- Locates a bolted joint: a customer's finger on a gripper jaw, or the gripper on its adapter plate.
- Each half of the joint has a seat of 10 H7, 3 mm deep, with a 0.3 lead-in, on the axis of an M6 screw. The screw passes through the middle.
- Must go in and out by hand, many times, without wearing the seats out of place.
- Side force: up to 310 N each, two to a finger.
- Dry cell, no regular oiling.
- Needed: 24,000 a year.

A sleeve round the screw locates the joint without dowel holes of its own. The bolted faces shut it in. A length of 6 would fill both seats with no play endways, so a sleeve slightly long or a seat slightly shallow would hold the faces apart. The sleeve is therefore 5.7 long, +0/-0.1, which leaves 0.1 of play even if each seat is 0.1 shallow.

The outside is 9.98, a slip fit in the H7 seats. A press fit would locate more closely but could not be changed by hand. The bore of 6.4 clears the M6 screw and leaves a wall of 1.8.

Chamfers of 0.3 at both ends help it start. With the seat's lead-in they leave a sleeve of 5.7 about 2.4 of land in one half and 2.1 in the other, where 310 N gives 310 / (10 × 2.1) = 15 MPa.

Stainless 420 resists rust without oil and can be hardened. The sleeves are turned and drilled from bar, hardened and centreless ground, which suits 24,000 a year.

The model, in build123d:

```python
"""Centring sleeve."""

from build123d import *

ON_FLOOR = (Align.CENTER, Align.CENTER, Align.MIN)
LEAD_IN = 0.3
SEAT_D = 10
SLEEVE_PLAY, SLEEVE_BORE, SLEEVE_LENGTH = 0.02, 6.4, 5.7  # a slip fit; the finger or the adapter plate shuts each in; length +0/-0.1, short of the two seats' 6
SLEEVE_D = SEAT_D - SLEEVE_PLAY

with BuildPart() as sleeve:
    Cylinder(SLEEVE_D / 2, SLEEVE_LENGTH, align=ON_FLOOR)
    chamfer(sleeve.edges().filter_by(GeomType.CIRCLE), LEAD_IN)
    Hole(SLEEVE_BORE / 2)

result = sleeve.part
```
